We need the underside, nose and stern of a tracked robot's hull, 60 a year. Measure x from the centre, y back from the front face, z up from the ground.

It closes the space between two 6 mm side walls whose outer faces are 420 mm apart. Their edge runs through (y, z) 0,350; 0,177; 18,144; 170,100; 1340,100; 1340,350, with corners rounded 8 mm.

- Front: two 48 mm lamp bodies at x ±152.5, z 295.
- Stern: water pipe with a 75.2 mm thread at x 0, z 215, up to 1.5 mm off centre after welding; 22 mm button at 150,305; 58 mm switch at −140,300 with four M5 on a 55 mm square; 24 mm socket at 75,312; 12 mm aerial at −65,312.
- Floor, x 0: M20 × 1.5 drain valves at y 670 and 800, flush below; grommets for 22 mm holes at y 1060 and 1250.

A 33 kg battery stands on the floor. Spray, mud and kerbs meet it from outside.

One 4 mm S235 plate makes nose, floor and stern, so no weld crosses the surface that mud and kerbs reach. Its long edges are welded to the side walls. It is 408 mm wide, which is 420 less two 6 mm walls.

Four bends follow the walls' edge. The inside radius is 4 mm, one plate thickness, and gives the 8 mm outside radius of the walls' corners.

The plate is laser-cut flat, with every opening in it, then folded on the brake. At 60 a year that needs no special tool. Holes for the bought fittings in nose and stern are 0.3 to 1 mm larger than what passes through them: 48.5 for the lamps, 59 for the switch. The pipe's hole is 79 mm, which leaves 1.9 mm a side for the welding error.

The two drain holes are tapped M20 × 1.5 straight into the plate. Its 4 mm give 2.7 turns, enough for a light valve that has to end flush.

Red paint protects it.

CAD program (build123d, mm):

```python
"""Belly."""

import math
from build123d import *

BELOW = (Align.CENTER, Align.CENTER, Align.MAX)
CLEAR = {3: 3.4, 4: 4.5, 5: 5.5, 6: 6.6, 8: 9, 10: 11, 12: 12.5, 16: 16.5}
HULL_W, HULL_L = 420, 1340
FLOOR_Z, HULL_TOP = 100, 350
WALL_T, BELLY_T = 6, 4
INSIDE_W = HULL_W - 2 * WALL_T
FLOOR_TOP = FLOOR_Z + BELLY_T
HULL_LINE = [(0, HULL_TOP), (0, 177), (18, 144), (170, FLOOR_Z), (HULL_L, FLOOR_Z), (HULL_L, HULL_TOP)]
LAMP_SPAN = 305
LAMP_Z = 295
LAMP_THREAD = 48
BILGE_D = 20
BILGES = [(0, 670), (0, 800)]
PIPE_Z = 215
PIPE_DRAINS = (1060, 1250)
FLOOR_HOLE = 22
REAR_PANEL = {"stop": (150, 305, 22.3), "isolator": (-140, 300, 59), "socket": (75, 312, 24.3), "aerial": (-65, 312, 12.3)}  # x, z, hole
ISOLATOR_SCREWS = 55


def outline(points, plane=Plane.XY):
    """A face through (x, y) corners; a third number rounds that corner or, if negative, chamfers it."""
    spots, corners = [Vector(*p[:2]) for p in points], []
    for k, (spot, point) in enumerate(zip(spots, points)):
        size = point[2] if len(point) > 2 else 0
        back, on = (spots[k - 1] - spot).normalized(), (spots[(k + 1) % len(spots)] - spot).normalized()
        angle = math.radians(back.get_angle(on)) / 2
        if size > 0:
            corners.append([spot + back * size / math.tan(angle), spot + (back + on).normalized() * size * (1 / math.sin(angle) - 1), spot + on * size / math.tan(angle)])
        else:
            corners.append([spot - back * size, spot - on * size] if size else [spot])
    edges = []
    for corner, following in zip(corners, corners[1:] + corners[:1]):
        if len(corner) > 1:
            edges.append((Edge.make_three_point_arc if len(corner) == 3 else Edge.make_line)(*corner))
        if (following[0] - corner[-1]).length > 1e-6:
            edges.append(Edge.make_line(corner[-1], following[0]))
    return plane * Face(Wire(edges))


def strip(points, t, plane, radius=None):
    """Section of bent sheet that lies to the left of the line; the inside radius is one thickness unless it is given."""
    spots, radius = [Vector(*p) for p in points], radius or t
    ways = [(b - a).normalized() for a, b in zip(spots, spots[1:])]
    near, far = [], []
    for spot, a, b in zip(spots, ways[:1] + ways, ways + ways[-1:]):
        turn = a.cross(b).Z
        other = spot + Vector(-a.Y - b.Y, a.X + b.X) * t / (1 + a.dot(b))
        radii = (0, 0) if abs(turn) < 1e-9 else (radius + t, radius) if turn > 0 else (radius, radius + t)
        near.append((spot.X, spot.Y, radii[0]))
        far.append((other.X, other.Y, radii[1]))
    return outline(near + far[::-1], plane)


def sink(d, depth):
    Cylinder(d / 2, depth, align=BELOW, mode=Mode.SUBTRACT)


def square(side):
    return [(x * side / 2, y * side / 2) for x in (-1, 1) for y in (-1, 1)]


def at(point, way, x_dir=None):
    """A place whose z axis points along way."""
    return Location(Plane(point, x_dir=x_dir, z_dir=way))


def along(spots, y=0):
    """Places for holes that run along y, at (x, z)."""
    return Locations(*[at((x, y, z), (0, 1, 0)) for x, z in spots])


with BuildPart() as belly:
    extrude(strip(HULL_LINE, BELLY_T, Plane.YZ), INSIDE_W / 2, both=True)
    with Locations(*[at((x * LAMP_SPAN / 2, 0, LAMP_Z), (0, -1, 0)) for x in (-1, 1)]):
        sink(LAMP_THREAD + 0.5, BELLY_T)
    x, z, _ = REAR_PANEL["isolator"]
    for x, z, d in [*REAR_PANEL.values(), (0, PIPE_Z, 79), *[(x + a, z + b, CLEAR[5]) for a, b in square(ISOLATOR_SCREWS)]]:
        with along([(x, z)], HULL_L):
            sink(d, BELLY_T)
    for d, spots in [(BILGE_D, BILGES), (FLOOR_HOLE, [(0, y) for y in PIPE_DRAINS])]:
        with Locations(*[(*spot, FLOOR_TOP) for spot in spots]):
            sink(d, BELLY_T)

result = belly.part
```
